- An upper arm pivots at its shoulder on this part, and a second shaft, which drives the elbow, turns inside it on the same axis. Datum: the arm's middle plane, measured outward.
- Arm root: face at 15 mm, 72 mm across; bore 41 mm; four M3 threads at 30.5 mm radius, at 72°, 144°, 216° and 288°.
- Outer bearing: 20 × 32 × 7 mm, its inner ring from 23 to 30 mm. A fixed plate starts at 23 mm, and a turning drum at 36 mm.
- Inner shaft: 8 mm, in two 8 × 16 × 5 mm bearings with a sleeve between their outer rings, from 12.5 to 30 mm. They must locate the shaft both ways.
- A crank on the shaft turns up to 11 mm; its 10.4 mm boss reaches the inner bearing.
- The crank's link pulls with up to 283 N, 2.8 mm from the datum.
- One per arm, 80 arms a year.

The two shafts must run true to each other, so I turn the trunnion and the seat inside it from 6061 in one chucking.

The seat is a straight 16.02 mm bore from 30 down to 12.5 mm. The 0.02 mm of play is filled with retaining compound, which holds the outer rings in both directions. A lip with a 14 mm hole stops the first bearing and lets the crank's boss through. The lip's nose ends at 11.5 mm, 0.5 mm short of the crank.

The bearing centres lie at 15 and 27.5 mm. The link loads the inner one with 283 × 24.7 / 12.5 = 559 N, so its seat reaches into the 4 mm disc, where the lid is stiffest. The outer one lies almost under the shoulder bearing, which lets the trunnion wall be only 2 mm.

A 40.97 mm pilot centres the lid in the root, and four countersunk M3 screws hold it. A 23.5 mm shoulder meets only the shoulder bearing's inner ring.

The part in build123d (millimetres):

```python
"""Right lid."""

import math
from build123d import *

SLIP = 0.03  # play of pilots and sliding seats
LOCK = 0.02  # play of a journal or a bearing's seat, which retaining compound fills
LEAD = 0.3  # lead-in chamfer
CLEARANCE = {2: 2.4, 2.5: 2.9, 3: 3.4, 4: 4.5}
SUNK_HEAD = 2.24  # ISO 10642 head, in thread diameters
BEARINGS = {6804: (20, 32, 7), 6800: (10, 19, 5), 688: (8, 16, 5), 686: (6, 13, 5), 695: (5, 13, 4), 685: (5, 11, 5), 684: (4, 9, 4)}
MAIN_SHOULDER = 23.5  # bears on the inner ring of a 6804
CHEEK_Y = 23
ROOT_R, ROOT_Y, ROOT_BORE, LID_T, LID_PILOT = 36, 15, 41, 4, 1.5
ROOT_SCREW_R, ROOT_SCREW_ANGLES = 30.5, (72, 144, 216, 288)
Z = Vector(0, 0, 1)


def polar(r, angle):
    return r * math.cos(math.radians(angle)), r * math.sin(math.radians(angle))


LOW = (Align.CENTER, Align.CENTER, Align.MIN)


def boss(d, length, along, *points, mode=Mode.ADD):
    with Locations(*[Plane(p, z_dir=along).location for p in points]):
        Cylinder(d / 2, length, align=LOW, mode=mode)


def bore(d, depth, along, *points):
    boss(d, depth, along, *points, mode=Mode.SUBTRACT)


def mouth(d, size, along, *points):
    """A 45 degree countersink on a hole of diameter d."""
    with Locations(*[Plane(p, z_dir=along).location for p in points]):
        Cone(d / 2 + size, d / 2, size, align=LOW, mode=Mode.SUBTRACT)


def sunk(d, depth, along, *points):
    """The clearance hole of a countersunk screw."""
    bore(CLEARANCE[d], depth, along, *points)
    mouth(CLEARANCE[d], (SUNK_HEAD * d - CLEARANCE[d]) / 2, along, *points)


def section(*corners):
    """Half section of a turned piece from corners (diameter, z) or (diameter, z, chamfer)."""
    points = [Vector(c[0] / 2, 0, c[1]) for c in corners]
    path = []
    for k, (p, c) in enumerate(zip(points, corners)):
        near = (points[k - 1], points[(k + 1) % len(points)])
        path += [p + (q - p).normalized() * c[2] for q in near] if len(c) > 2 else [p]
    return Face(Wire.make_polygon(path))


def lid_outside(end):
    """Pilot, disc and trunnion of a lid of the root; z runs outward from the arm's middle."""
    d = BEARINGS[6804][0] - LOCK
    return [(ROOT_BORE - SLIP, ROOT_Y - LID_PILOT, LEAD), (ROOT_BORE - SLIP, ROOT_Y), (2 * ROOT_R, ROOT_Y), (2 * ROOT_R, ROOT_Y + LID_T, 0.5),
            (MAIN_SHOULDER, ROOT_Y + LID_T), (MAIN_SHOULDER, CHEEK_Y), (d, CHEEK_Y), (d, end, LEAD)]


LID_SEAT = (12.5, CHEEK_Y + BEARINGS[6804][2])  # the elbow shaft's two bearings lie between these

outer = BEARINGS[688][1] + LOCK
with BuildPart() as lid:
    revolve(section(*lid_outside(LID_SEAT[1]), (outer, LID_SEAT[1], LEAD), (outer, LID_SEAT[0]), (round(outer) - 2, LID_SEAT[0]), (round(outer) - 2, LID_SEAT[0] - 1),
                    (22, LID_SEAT[0] - 1, LEAD), (22, ROOT_Y - LID_PILOT)), Axis.Z)
    sunk(3, LID_T, -Z, *[(*polar(ROOT_SCREW_R, a), ROOT_Y + LID_T) for a in ROOT_SCREW_ANGLES])

result = lid.part
```
